Origin: the inner pin's axis; x toward the outer pin, sizes in mm.
- Upper of two parallel links that lift and pull a tow robot's gripper.
- Pivot bosses: 30 outside, 75.4 long, crosswise at x 0 and 480.
- The lift actuator pushes on a clevis beneath: its pin is at x 440, 38 under the line of the pivots. The clevis has a 20 spigot, square to the link.
- Worst push: 5.1 kN, 10° off the link's line, in a jerk at full lift.
- Four leads of 4 and 6 travel along it, protected. Where they pass a wall, a push-in rubber grommet lines the edge; it is sold for a 50 × 20 slot or a 20 hole. They arrive from above near the inner pin. One leaves downward at x 248, 8 left of centre as seen from the inner pin; three leave upward short of the clevis and go through a clip with an M4 screw at x 425, 12 off centre to the other side.
- The yoke's walls are 82 apart inside.
- 150 a year.

A closed tube carries the load and hides the leads, so I take 50 × 25 × 2 mm box section. Its ends are coped to the bosses, so the weld can run round the tube's whole end.

The actuator sets the steel. Pushing 38 mm below the line, 5.1 kN bends the link with about 142 Nm at the clevis. With the spigot's holes taken out, about 1,400 mm³ of section modulus remain: some 102 MPa of bending, with the force along the link still to add. At the weld toes I estimate a local peak of 350 MPa, still to be tested. That is why it is S355, and it is the link's weak spot. The spigot passes through both walls, so each takes its share in its own plane.

The bosses close the tube's ends, and the spigot stands in its middle. The leads therefore enter by a 50 × 20 mm slot in the top at x 75 and leave by another at x 372. A 20 mm hole underneath lets the actuator's lead out and vents the tube in coating. A 6 mm hole takes the clip's rivet nut.

The part in build123d (millimetres):

```python
"""Upper link."""

from build123d import *

RIVET_NUT = {4: 6, 5: 7}
HARNESS_D = 20
LINK_L = 480
LINK_W = 50
LINK_H = 25
LINK_WALL = 2
LINK_END = 9
BOSS_D = 30
LINK_SLOT_X, LINK_SLOT, LINK_LEAD, LINK_LEAD_D, LINK_CLIP_X = (75, 372), (50, 20), (248, 8), HARNESS_D, 425
UPPER_CLEVIS_X = 440
CLEVIS_SPIGOT = 20
UP = (0, 0, 1)
DOWN = (0, 0, -1)
LEFT = (0, -1, 0)
RIGHT = (0, 1, 0)
REAR = (1, 0, 0)


def place(x, y, z, way=UP):
    return Plane((x, y, z), RIGHT if way[0] else REAR, way).location


LINK_CLIP = Pos(LINK_CLIP_X, -12, LINK_H / 2) * Rot(0, 0, 90)
LINK_SLOTS, LINK_LEAD_HOLE = [Pos(x, 0, LINK_H / 2) for x in LINK_SLOT_X], place(*LINK_LEAD, -LINK_H / 2, DOWN)
UNDER = (Align.CENTER, Align.CENTER, Align.MAX)


def section(x=0):
    """Sketch plane of y and z; it extrudes toward +x."""
    return Plane.YZ.offset(x)


def box_section(plane, w, h, wall):
    """EN 10219 hollow section, with corners of twice the wall."""
    with BuildSketch(plane) as sketch:
        RectangleRounded(w, h, 2 * wall)
        RectangleRounded(w - 2 * wall, h - 2 * wall, wall, mode=Mode.SUBTRACT)
    return sketch.sketch


def drill(places, d, depth):
    with Locations(*places):
        Cylinder(d / 2, depth, align=UNDER, mode=Mode.SUBTRACT)


def link(clevis_x):
    with BuildPart() as tube:
        extrude(box_section(section(LINK_END), LINK_W, LINK_H, LINK_WALL), LINK_L - 2 * LINK_END)
        drill([place(x, -LINK_W, 0, LEFT) for x in (0, LINK_L)], BOSS_D, 2 * LINK_W)  # coped to the bosses
        drill([LINK_LEAD_HOLE], LINK_LEAD_D, LINK_WALL)  # vent, and the lift actuator's lead
        drill([Pos(clevis_x, 0, LINK_H / 2)], CLEVIS_SPIGOT, LINK_H)
    return tube.part


with BuildPart() as tube:
    add(link(UPPER_CLEVIS_X))
    with BuildSketch(*[Plane(p) for p in LINK_SLOTS]):
        SlotOverall(*LINK_SLOT)
    extrude(amount=-LINK_WALL, mode=Mode.SUBTRACT)
    drill([LINK_CLIP], RIVET_NUT[4], LINK_WALL)

result = tube.part
```
